Design the driven belt pulley for the input of a hollow strain wave gear. The axis is upright. The gear's shaft ends in a 45 mm journal with six M3 threads on a 40 mm circle in its end face. The pulley sits on that end and is centred by it.

A sleeve, 32 mm outside, comes up through the middle with cables in it. It turns only slowly, with the arm, and must not be touched. The belt is HTD 5M, 12 mm wide, and the ratio needs 40 teeth. Its back stands 1.7 mm above the tooth tips. A separate disc, clamped by the same six screws, will close the top; the pulley must keep the belt from walking down.

Peak torque is 5.6 N m, top speed 4,000 rpm. It runs dry, in a closed housing. Two per robot, 300 a year.

Forty teeth at 5 mm pitch give a 62.5 mm tip diameter, which leaves room for a large bore. I take 34 mm, about 1 mm clear of the sleeve all round.

A recess 45.04 mm across and 2 mm deep centres the pulley on the journal. Six 3.4 mm holes pass the screws.

The teeth are 14 mm wide for the 12 mm belt. Below them is a solid flange, 68 mm across and 1.5 mm thick, that stands 1 mm beyond the belt's back. The top is left open, so the cutter can run in and the belt can be slipped on before the disc.

The belt pulls 5.6 / 0.0318 = 176 N at peak, which 6061-T6 teeth carry easily. The body is turned and anodised. At 300 a year the grooves are milled one by one, which needs no special hob.

The model, in CadQuery:

```python
"""Gear pulley."""

import math
import cadquery as cq


class Pulley:
    def __init__(self, teeth, bore):
        self.teeth = teeth
        self.bore = bore


LEAD_IN = 0.5
FIT = 0.04          # goes onto a bore, or comes off its spigot
CLEAR = {3: 3.4, 4: 4.5, 5: 5.5, 6: 6.6}
JOURNAL = 45
INPUT_CIRCLE = 40
BELT_PITCH = 5
PITCH_LINE = 0.57
GROOVE_W, GROOVE_H, TOOTH_R = 3.2, 2.16, 0.45
TEETH_W = 14
RIM_T = 1.5
RIM_OVER = 2.7
GEAR_PULLEY = Pulley(40, 34)
PULLEY_PILOT = 2
DRIVEN_H = RIM_T + TEETH_W
CHAMFER = 0.3


def tip_d(pulley):
    return pulley.teeth * BELT_PITCH / math.pi - 2 * PITCH_LINE


def rim_d(pulley):
    return round(tip_d(pulley) + 2 * RIM_OVER)


def groove_root(pulley):
    """Radius of the centre of a groove's round root."""
    return tip_d(pulley) / 2 - GROOVE_H + GROOVE_W / 2


def cut_teeth(wheel, pulley, z):
    teeth = (
        cq.Sketch()
        .circle(tip_d(pulley) / 2)
        .parray(groove_root(pulley), 0, 360, pulley.teeth)
        .circle(GROOVE_W / 2, mode="s")
        .reset()
        .vertices()
        .fillet(TOOTH_R)
        .reset()
    )
    belt = cq.Workplane("XY", origin=(0, 0, z))
    grooves = (
        belt.circle(tip_d(pulley) / 2 + 1).extrude(TEETH_W)
        .cut(belt.placeSketch(teeth).extrude(TEETH_W))
    )
    return wheel.cut(grooves)


def driven_profile(pulley, pilot):
    """Corners of the turned section, as (radius, z) points."""
    tip, rim = tip_d(pulley) / 2, rim_d(pulley) / 2
    bore, recess = pulley.bore / 2, (pilot + FIT) / 2
    return [
        (rim - CHAMFER, 0), (rim, CHAMFER),
        (rim, RIM_T - CHAMFER), (rim - CHAMFER, RIM_T),
        (tip, RIM_T),
        (tip, DRIVEN_H - CHAMFER), (tip - CHAMFER, DRIVEN_H),
        (bore + LEAD_IN, DRIVEN_H), (bore, DRIVEN_H - LEAD_IN),
        (bore, PULLEY_PILOT),
        (recess, PULLEY_PILOT),
        (recess, LEAD_IN), (recess + LEAD_IN, 0),
    ]


def driven_pulley(pulley, pilot):
    """Its own flange lies under the belt; a disc under its screws is the upper flange."""
    wheel = (
        cq.Workplane("XZ")
        .polyline(driven_profile(pulley, pilot)).close()
        .revolve(360, (0, 0, 0), (0, 1, 0))
    )
    wheel = cut_teeth(wheel, pulley, RIM_T)
    return (
        wheel.faces(">Z").workplane(origin=(0, 0, DRIVEN_H))
        .polarArray(INPUT_CIRCLE / 2, 0, 360, 6)
        .hole(CLEAR[3])
    )


result = driven_pulley(GEAR_PULLEY, JOURNAL)
```
